This carries one axis's load on air. Datum (mm): middle of the base's underside, y along travel.

- Base wings: top z 60, x ±76 to ±119; flanks x ±120. Films 10 µm, 600 N on one side, 5.5 bar from 3.175 mm orifice inserts.
- Keepers at z 27 close the wrap: six M5 each at x ±131.5, pitch 60, and air at y ±64.
- A still cover runs through, 110 wide at z 66, screw heads to z 68.2.
- Coil bridge under z 62.5: eight M5 at x ±70, y ±52.5 and ±131; 2.8 kN in a crash.
- On top, z 86: another axis's base, M6 at (±75, ±62.5), or a 35 kg chuck.
- Readhead bracket under z 74: M3 at (50, ±26), set 0.3 either way from above.
- Cable guide at x -139: M4 at y -150 and -80, z 62; brings wires and air.

Cleanroom; 80 a year.

The carriage floats on films that must hold 600 N on one side. The piece is milled from 6061-T6 plate and its galleries are gun-drilled. Its bearing zones are ground, hard anodised and lapped to match one base.

- **Zones:** four above the wings and four beside them, each 118 mm long and parted by shallow reliefs. Two upper zones have 2 x 43.2 x 118 = 10,200 mm², so 600 N needs a mean film pressure 0.59 bar above what balances the keepers' push from below the wings. From no load to full load the films run at 9 to 16 µm on the 5.5 bar supplied.
- **Jets:** two a zone. Seats reamed to 3.155 mm grip the 3.175 mm inserts.
- **Air paths:** four straight 4.2 mm galleries run 311 mm in from one end, with threaded mouths for plugs. Drops at y ±64 feed the keepers.
- **Tunnel:** its roof at z 68.7 passes 0.5 mm over the cover's screws.
- **Readhead:** 3.6 mm holes give its M3 screws 0.3 mm either way, and are reached from the top.
- **Top:** two raised lands take the upper base or chuck. A duct across one of them leads the wires in from the cable guide.

The model, in build123d:

```python
"""Carriage."""

from collections import namedtuple
from build123d import *

HEIGHT = 86
SHEET = 1.9
FILM = 0.01
BASE_W = 240
WAY_Z = 60
CHANNEL_W = 152
MOUNT_X, MOUNT_Y = 62.5, (75, 175, 250)  # for table holes M6 on a 25 mm grid; the inner four stack the axes
BUMPER_D = 14
CAR_L, CAR_W, JOINT_Z = 338, 278, 27
LAND_X, RECESS_Z = 63.5, 84
TUNNEL_W, TUNNEL_Z, POST_Z = 112, 68.7, 62.5  # the tunnel passes 0.5 over the cover screws
LEG_X, SIDE_HOLE_Z = 131.5, 55
M4_X, M4_Y, M5_Y, M6_X, M6_Y = (98, 116), (61, 102.5, 144), (123.5,), 104, (73, 156.5)  # payload holes in each quarter
BRIDGE_SCREWS = [(sx * 70, sy * y) for sx in (-1, 1) for sy in (-1, 1) for y in (52.5, 131)]
LID_X = -2.5
LID_W = 135
LID_TAIL_W = 68
LID_R = 5.5
LID_Z = RECESS_Z - SHEET
LID_SCREWS = [(x, s * y) for x, y in ((-9, 61), (-121, 27), (-148, 29), (-183, 29)) for s in (-1, 1)]
DUCT_W, DUCT_Z, POCKET_R = 46, 76, 7  # wiring duct
POCKET_X, POCKET_W, POCKET_L = -36.5, 43, 110  # where the readhead's lead is drawn through and clipped
SHAFT_X, SHAFT_Y, SHAFT_W, SHAFT_L = -69.5, 7, 12, 26  # passes the motor's coupling, and keeps its lead off the cover
PASSAGE_Y, PASSAGE_Z, PASSAGE_D, PASSAGE_L = -42, 79, 5, 190
CLIP_REACH = 6.5
DUCT_CLIPS, POCKET_CLIP = ((-86, 5.5), (-118, -3.5)), (-22, PASSAGE_Y - CLIP_REACH)  # motor, readhead; readhead
SCREEN_LUG = (-114, 10)
PAD_Y0, PAD_Y1, TOP_RELIEF, SIDE_RELIEF, RELIEF_R = 42, 160, 0.8, 1.5, 9
JET_X, JET_Y, JET_Z = 98, (64, 138), 45
JET_D = 3.175
JET_TIGHT = 0.02
JET_FEED = 2.3
JET_SEAT_L = 4
GALLERY_Z = 72
INLET_Y = 22
CROSS_Y = -90
FEED_D = 3.3
KEEPER_SCREW_Y = range(-150, 151, 60)
BRACKET_X, BRACKET_Y, BRACKET_Z, BRACKET_PLAY = 50, 26, 74, 0.3
BRACKET_ROOMS = ((43, -34, 34, BRACKET_Z), (45, -46, -32, 82))  # x from, y from and to, ceiling: for bracket and lead
GUIDE_W = 47
GUIDE_SCREWS = [(y, -24) for y in (-150, -80)]  # y, and z from the top
Holes = namedtuple("Holes", "name at along d depth tap thread cbore ream sink", defaults=(0, 0, None, None, 0))
PITCH = {3: 0.5, 4: 0.7, 5: 0.8, 6: 1, BUMPER_D: 1}
CLEAR = {3: 3.4, 4: 4.5, 5: 5.5, 6: 6.6}
UP = (0, 0, 1)
DOWN = (0, 0, -1)
RIGHT = (1, 0, 0)
LEFT = (-1, 0, 0)
FRONT = (0, -1, 0)
SIDES = (-1, 1)
HANGS = (Align.CENTER, Align.CENTER, Align.MAX)


def tapped(name, at, along, m, thread, depth=None):
    return Holes(name, at, along, round(m - PITCH[m], 1), depth or thread + 3 * PITCH[m], m, thread)


def quad(x, ys, z):
    """Points mirrored to all four quarters."""
    return [(sx * x, sy * y, z) for sx in SIDES for sy in SIDES for y in ys]


GALLERY_L = CAR_L / 2 + JET_Y[1] + 4
JET_SEAT = {"cbore": (3, JET_SEAT_L), "ream": (JET_D - JET_TIGHT, JET_SEAT_L)}
INLET = Holes("inlet port", [(-CAR_W / 2, INLET_Y, GALLERY_Z)], RIGHT, 4.2, 9, 5, 6)
INLET_FEED = Holes("inlet feed", INLET.at, RIGHT, FEED_D, CAR_W / 2 - JET_X)
CROSS_GALLERY = tapped("cross gallery", [(-CAR_W / 2, CROSS_Y, GALLERY_Z)], RIGHT, 4, 6, CAR_W / 2 + JET_X)
GALLERIES = tapped("galleries", [(s * x, CAR_L / 2, z) for s in SIDES for x, z in ((JET_X, GALLERY_Z), (LEG_X, JET_Z))], FRONT, 5, 7, GALLERY_L)
DROPS = tapped("drops", quad(LEG_X, JET_Y[:1], HEIGHT), DOWN, 4, 6, HEIGHT - JOINT_Z)
LINKS = [tapped("links", [(s * CAR_W / 2, t * JET_Y[0], GALLERY_Z) for t in SIDES], (-s, 0, 0), 4, 5.3, CAR_W / 2 - JET_X)
         for s in SIDES]
SIDE_PORTS = [tapped("side ports", [p for p in quad(CAR_W / 2, JET_Y, JET_Z) if p[0] * s > 0], (-s, 0, 0), 4, 5.3, CAR_W / 2 - LEG_X + 2.5)
              for s in SIDES]
SIDE_FEEDS = [Holes("side jets", [p for p in quad(BASE_W / 2 + FILM, JET_Y, JET_Z) if p[0] * s > 0], (s, 0, 0), JET_FEED,
                    LEG_X - BASE_W / 2, **JET_SEAT) for s in SIDES]
TOP_FEEDS = Holes("top jets", quad(JET_X, JET_Y, WAY_Z + FILM), UP, JET_FEED, GALLERY_Z - WAY_Z, **JET_SEAT)
BRIDGE_BORES = Holes("bridge screws", [(x, y, HEIGHT) for x, y in BRIDGE_SCREWS], DOWN, CLEAR[5], HEIGHT - POST_Z, cbore=(10, 12.5))
BRACKET_BORES = Holes("bracket screws", [(BRACKET_X, s * BRACKET_Y, RECESS_Z) for s in SIDES], DOWN, 3 + 2 * BRACKET_PLAY,
                      RECESS_Z - BRACKET_Z, cbore=(6.2, 5))
PASSAGE = Holes("lead passage", [(-CAR_W / 2, PASSAGE_Y, PASSAGE_Z)], RIGHT, PASSAGE_D, PASSAGE_L)
DUCT_THREADS = [tapped("clips and screen lug", [(*p, DUCT_Z) for p in (*DUCT_CLIPS, SCREEN_LUG)], DOWN, 3, 6),
                tapped("pocket clip", [(*POCKET_CLIP, DUCT_Z)], DOWN, 3, DUCT_Z - TUNNEL_Z, DUCT_Z - TUNNEL_Z)]
CARRIAGE_HOLES = [
    CROSS_GALLERY, INLET, INLET_FEED, GALLERIES, DROPS, *LINKS, *SIDE_PORTS, *SIDE_FEEDS, TOP_FEEDS,
    BRIDGE_BORES, BRACKET_BORES, PASSAGE, *DUCT_THREADS,
    tapped("payload M6", quad(M6_X, M6_Y, HEIGHT), DOWN, 6, 10),
    tapped("payload M5", quad(M4_X[0], M5_Y, HEIGHT), DOWN, 5, 7.5, 9),
    tapped("payload M4", [p for x in M4_X for p in quad(x, M4_Y, HEIGHT)], DOWN, 4, 7, 9),
    tapped("stacking M6", quad(MOUNT_Y[0], (MOUNT_X,), HEIGHT), DOWN, 6, 12),
    tapped("lid screws", [(x, y, LID_Z) for x, y in LID_SCREWS[:4]], DOWN, 3, 6),
    tapped("keeper screws", [(s * LEG_X, y, JOINT_Z) for s in SIDES for y in KEEPER_SCREW_Y], UP, 5, 11.8, 13.2),
    tapped("guide screws", [(-CAR_W / 2, y, HEIGHT + z) for y, z in GUIDE_SCREWS], RIGHT, 4, 10),
    tapped("accessory M4", [(CAR_W / 2, s * JET_Y[1], SIDE_HOLE_Z) for s in SIDES], LEFT, 4, 8)]


def mouths(holes, sunk=0):
    """A place in each hole, so far under its mouth, with z pointing out."""
    way = Vector(holes.along)
    return [Plane(Vector(p) + way * sunk, z_dir=-way).location for p in holes.at]


def drill(table):
    """Cuts a table of holes into the part that is being built."""
    for holes in table:
        with Locations(mouths(holes)):
            for d, depth in ((holes.d, holes.depth), (holes.tap, holes.thread), holes.cbore or (0, 0), holes.ream or (0, 0)):
                if d:
                    Cylinder(d / 2, depth, align=HANGS, mode=Mode.SUBTRACT)
            if holes.sink:
                Cone(0, holes.sink / 2, holes.sink / 2, align=HANGS, mode=Mode.SUBTRACT)


def both_sides(half):
    """An outline from its right half."""
    return [*half, *[(-x, z) for x, z in reversed(half)]]


def lid_outline(play):
    """Draws the T of the access cover into the open sketch."""
    with Locations(((LID_X - LAND_X) / 2, 0)):
        RectangleRounded(LAND_X + LID_X - 2 * play, LID_W - 2 * play, LID_R - play)
    with Locations((-CAR_W / 2 - GUIDE_W, 0)):
        Rectangle(CAR_W / 2, LID_TAIL_W - 2 * play, align=(Align.MIN, Align.CENTER))


leg, side = BASE_W / 2 + FILM, CAR_W / 2
with BuildPart() as carriage:
    with BuildSketch(Plane.XZ):
        Polygon(both_sides([(TUNNEL_W / 2, TUNNEL_Z), (TUNNEL_W / 2 + TUNNEL_Z - POST_Z, POST_Z), (CHANNEL_W / 2, POST_Z),
                            (CHANNEL_W / 2, WAY_Z + FILM), (leg, WAY_Z + FILM), (leg, JOINT_Z), (side, JOINT_Z),
                            (side, HEIGHT), (LAND_X, HEIGHT), (LAND_X, RECESS_Z)]), align=None)
    extrude(amount=CAR_L / 2, both=True)
    with BuildSketch(Plane.XY.offset(WAY_Z + TOP_RELIEF)):  # reliefs part the bearing zones
        with GridLocations(1, PAD_Y0 + PAD_Y1, 1, 3):
            RectangleRounded(BASE_W + 2 * SIDE_RELIEF, 2 * PAD_Y0, RELIEF_R)
    extrude(amount=-WAY_Z, mode=Mode.SUBTRACT)
    with BuildSketch(Plane.XY.offset(LID_Z)):
        lid_outline(0)
    extrude(amount=HEIGHT, mode=Mode.SUBTRACT)
    with BuildSketch(Plane.XY.offset(DUCT_Z)):
        with Locations((POCKET_X, 0)):
            RectangleRounded(POCKET_W, POCKET_L, POCKET_R)
            Rectangle(side, DUCT_W, align=(Align.MAX, Align.CENTER))
    extrude(amount=HEIGHT, mode=Mode.SUBTRACT)
    with BuildSketch():
        with Locations((SHAFT_X, SHAFT_Y)):
            RectangleRounded(SHAFT_W, SHAFT_L, LID_R)
    extrude(amount=HEIGHT, mode=Mode.SUBTRACT)
    for x, y0, y1, ceiling in BRACKET_ROOMS:
        with BuildSketch(), Locations((x, y0)):
            RectangleRounded(CHANNEL_W / 2 - x, y1 - y0, LID_R, align=Align.MIN)
        extrude(amount=ceiling, mode=Mode.SUBTRACT)
    drill(CARRIAGE_HOLES)

result = carriage.part
```
